An outdoor circuit breaker must show its ratings to the people who work on it. The plate for this goes on the front door of the control cabinet.

- The door is painted steel sheet, 1.5 mm thick, with four holes for 3 mm rivets. They form a rectangle 234 mm wide and 112 mm high.
- Round the middle of that rectangle, a field 300 mm wide and 300 mm high is free of handles and edges.
- The text needs a clear area at least 220 mm wide.
- The plate carries no load.
- It faces sun and rain at −25 to +40 °C for the life of the breaker and must not rust.
- We need 200 a year.

This is a flat label that has to last outdoors, so I chose 1.5 mm aluminium 5052-H32. It does not rust where the paint is scratched or at the cut edges. The blank is laser cut, which needs no tool for 200 pieces a year, and then painted dark.

It measures 248 × 126 mm. That puts the middle of each rivet hole 7 mm from the nearest edges, about twice the hole's diameter, and keeps the plate well inside the free field. Between the rivet heads about 228 mm of width remains for the text.

The four holes are 3.4 mm for 3 mm rivets, so the rivets still enter when paint has narrowed the holes. The corners have a radius of 4 mm, which leaves no sharp points at hand height.

The plate has no folds or ribs: the door behind it keeps it flat.

The model, in OpenSCAD:

```openscad
// Rating plate.

$fn = 96;

RATING_PLATE = [248, 126];
RATING_T = 1.5;
RATING_RIVETS = [117, 56];
RIVET_HOLE = 3.4;  // 3.1 once painted
CORNER_R = 4;
eps = 0.01;

module slab(size, height, radius) {
    linear_extrude(height)
        offset(r = radius)
            square([size[0] - 2 * radius, size[1] - 2 * radius], center = true);
}

difference() {
    slab(RATING_PLATE, RATING_T, CORNER_R);
    for (i = [-1, 1], j = [-1, 1])
        translate([i * RATING_RIVETS[0], j * RATING_RIVETS[1], -eps])
            cylinder(d = RIVET_HOLE, h = RATING_T + 2 * eps);
}
```
